Behind a measuring machine's beam, an energy chain 26 mm wide and the lines that feed it need a bed between two end plates. The plates are 8 mm thick and 1005 mm apart inside, and their lower edges, level with the chain's base, have an M4 thread in mid-thickness on the chain's centreline. The chain's fixed bracket begins 560 mm from the first plate's inner face, runs 30 mm toward the second, and takes M3 screws through its 2.5 mm floor, 8 and 22 mm in. A hood's wall stands 17.5 mm from the centreline on one side, and its floor is 6 mm below the chain's base. Chain and lines weigh about 4 N. Make 300 a year.

The bed spans a metre and is held only at its ends, so it needs depth. A flat 2 mm strip would sag by several centimetres. Folded into a trough 34 mm wide and 16 mm high, the same sheet has a stiffness of about 2900 mm⁴; with its own weight it carries 7 N and sags 0.5 mm.

Inside, the trough is 30 mm wide, 2 mm more than the chain on each side, and its walls also keep the loose lines in over the first 560 mm. At both ends the floor runs on as a tongue, 22 mm wide, under the plate, where one M4 screw holds it.

It is one laser-cut 5052 blank with two folds. The weak point is the room below: with plain nuts, the bracket would need M3 x 8 screws, which end 0.5 mm above the hood's floor; the sag uses that up, and they would scrape on the hood. So the tray's two holes under the bracket are 4.25 mm and take M3 clinch nuts, pressed in from below. M3 x 6 screws fill the nuts and end 2.5 mm above the hood's floor, or 2 mm with the sag. I would still check it on the first build.

The model, in FreeCAD:

```python
"""X chain tray.

It runs along y. The chain's centreline is at x = 157.5, its base at z = -34, and the first plate's inner face at y = -480.
"""

import FreeCAD as App
import Part
from FreeCAD import Vector

PLATE_T = 8
BEAM_Y = (-480, 525)
CHAIN_HOLES = (8, 22)
CHAIN_NUT_HOLE = 4.25  # for M3 self-clinching nuts, pressed in from below
TRAY_T = 2
X_CHAIN_XZ, X_CHAIN_Y, X_TRAY_W, X_TRAY_H = (157.5, -34), (80, 36), 34, 16
CLEARANCE = {3: 3.4, 4: 4.5, 5: 5.5, 6: 6.6, 8: 9}

X_TRAY_X, X_TRAY_Z = (X_CHAIN_XZ[0] - X_TRAY_W / 2, X_CHAIN_XZ[0] + X_TRAY_W / 2), X_CHAIN_XZ[1] - TRAY_T


def trough_block(inset, r):
    """A block along the trough, moved inward by inset at the sides and floor, with its lower long edges rounded."""
    length = BEAM_Y[1] - BEAM_Y[0] - 2
    z = X_TRAY_Z + inset
    block = Part.makeBox(X_TRAY_W - 2 * inset, length, X_TRAY_H,
                         Vector(X_TRAY_X[0] + inset, BEAM_Y[0] + 1, z))
    edges = [e for e in block.Edges if abs(e.CenterOfMass.z - z) < 0.01 and abs(e.Length - length) < 0.01]
    return block.makeFillet(r, edges)


def make_x_chain_tray():
    """A trough between the beam's plates for the chain's lower run and its cables"""
    trough = trough_block(0, 2 * TRAY_T).cut(trough_block(TRAY_T, TRAY_T))

    y = (BEAM_Y[0] - PLATE_T - 2, BEAM_Y[1] + PLATE_T + 2)
    floor = Part.makeBox(X_TRAY_W - 6 * TRAY_T, y[1] - y[0], TRAY_T,
                         Vector(X_TRAY_X[0] + 3 * TRAY_T, y[0], X_TRAY_Z))
    floor = floor.makeFillet(3, [e for e in floor.Edges if abs(e.Length - TRAY_T) < 0.01])
    tray = trough.fuse(floor).removeSplitter()

    holes = [(BEAM_Y[0] - PLATE_T / 2, CLEARANCE[4]), (BEAM_Y[1] + PLATE_T / 2, CLEARANCE[4])]
    holes += [(X_CHAIN_Y[0] + along, CHAIN_NUT_HOLE) for along in CHAIN_HOLES]
    for hole_y, d in holes:
        tray = tray.cut(Part.makeCylinder(d / 2, TRAY_T, Vector(X_CHAIN_XZ[0], hole_y, X_TRAY_Z)))
    return tray


result = make_x_chain_tray()
Part.show(result)
```
